The upper link of a camera lift is a pair of side plates; this is the one on the far side. The datum is the elbow pivot, with distances along the link's centre line.

- Pivots: 15 mm shafts at 0 and 510. Each clamps the part between a 21 mm shim and a 22 mm washer.
- Other plate: M5 screws into two spacers, 16 mm across, at 240 and 450.
- Harness: two clips with M4 screws on the inner face, at 218 and 362, 2 below the line.
- Top cover: 2.9 mm screws at 265 and 385, 12 above the line. The cover's flank stands along this part from 136 to 440 and reaches 31 above the line, and this part should shield it.

The lower link folds close underneath, so keep within 25 below the line. The whole link bends with up to 100 N m at the elbow, if the cameras are blocked. Sixty a year.

All the interfaces lie in one plane, so this is a flat plate: 6 mm 5052, laser cut and anodised. The pivot bores must match the shafts and each other, and so both are reamed to 15 mm in one jig after cutting.

The strip is 40 mm deep, with a 48 mm round eye at the elbow that stays 24 below the line. Above, a crest rises to 33 mm between about 112 and 455. It covers the flank of the top cover and stands 2 mm over it, and it deepens the plate along most of its length. A 60 x 14 mm slot near the neutral line saves a little weight.

Clip holes are threaded M4 in the plate, as nuts would show outside. The other screw holes are clearance holes.

Even if this plate took the whole bending, the plain 40 mm strip beside the elbow's eye would see about 97 N m on 1,600 mm³. That is 61 MPa, about a third of the sheet's yield strength.

The model, in build123d:

```python
"""Upper far cheek, drawn from the elbow pivot along -x, with y up and its outer face on z = 0."""

from build123d import *

UP = (Align.CENTER, Align.CENTER, Align.MIN)
DOWN = (Align.CENTER, Align.CENTER, Align.MAX)
CLEAR = {3: 3.4, 4: 4.5, 5: 5.5, 6: 6.6, 8: 9}
LEAD_IN = 0.5


def grid(xs, ys):
    return [(x, y) for x in xs for y in ys]


def up(points, z):
    """Places at height z that look along +z."""
    return [Pos(x, y, z) for x, y in points]


def outline(corners):
    """A flat face through corners (x, y) or (x, y, radius)."""
    with BuildSketch() as flat:
        Polygon(*[c[:2] for c in corners], align=None)
        for x, y, radius in (c for c in corners if len(c) > 2):
            fillet(flat.vertices().sort_by_distance((x, y, 0))[0], radius)
    return flat.sketch


def drilled(diameter, depth):
    Cylinder(diameter / 2, depth, align=DOWN, mode=Mode.SUBTRACT)


def seat(diameter, depth, through=False):
    """A reamed or bored hole with its lead-in."""
    drilled(diameter, depth)
    Cone(diameter / 2, diameter / 2 + LEAD_IN, LEAD_IN, align=DOWN, mode=Mode.SUBTRACT)
    if through:
        with Locations((0, 0, -depth)):
            Cone(diameter / 2 + LEAD_IN, diameter / 2, LEAD_IN, align=UP, mode=Mode.SUBTRACT)


BEARING_BORE = 15
LINK = 510
CHEEK_T = 6
UPPER_HALF = 20
UPPER_HUB_R = 24
UPPER_SPACERS = grid((-240, -450), [0])
UPPER_SLOT = (-315, 60, 14)
UPPER_CREST = (-455, -112, 33)
TRIM_SCREWS = grid((-265, -385), [12])
UPPER_CLIPS = grid((-218, -362), [-2])


def upper_cheek_outline():
    with BuildSketch() as flat:
        Circle(UPPER_HUB_R)
        with Locations((-LINK / 2, 0)):
            SlotCenterToCenter(LINK, 2 * UPPER_HALF)
        with Locations((UPPER_SLOT[0], 0)):
            SlotOverall(*UPPER_SLOT[1:], mode=Mode.SUBTRACT)
    return flat.sketch


with BuildPart() as cheek:
    start, end, high = UPPER_CREST
    with BuildSketch():
        add(upper_cheek_outline())
        add(outline([(start - 10, UPPER_HALF), (end + 8, UPPER_HALF), (end - 10, high, 25), (start + 6, high, 12)]))
    extrude(amount=CHEEK_T)
    with Locations(up(grid((0, -LINK), [0]), CHEEK_T)):
        seat(BEARING_BORE, CHEEK_T, through=True)
    for points, diameter in ((UPPER_SPACERS, CLEAR[5]), (TRIM_SCREWS, 3.2), (UPPER_CLIPS, 4)):
        with Locations(up(points, CHEEK_T)):
            drilled(diameter, CHEEK_T)

result = cheek.part
```
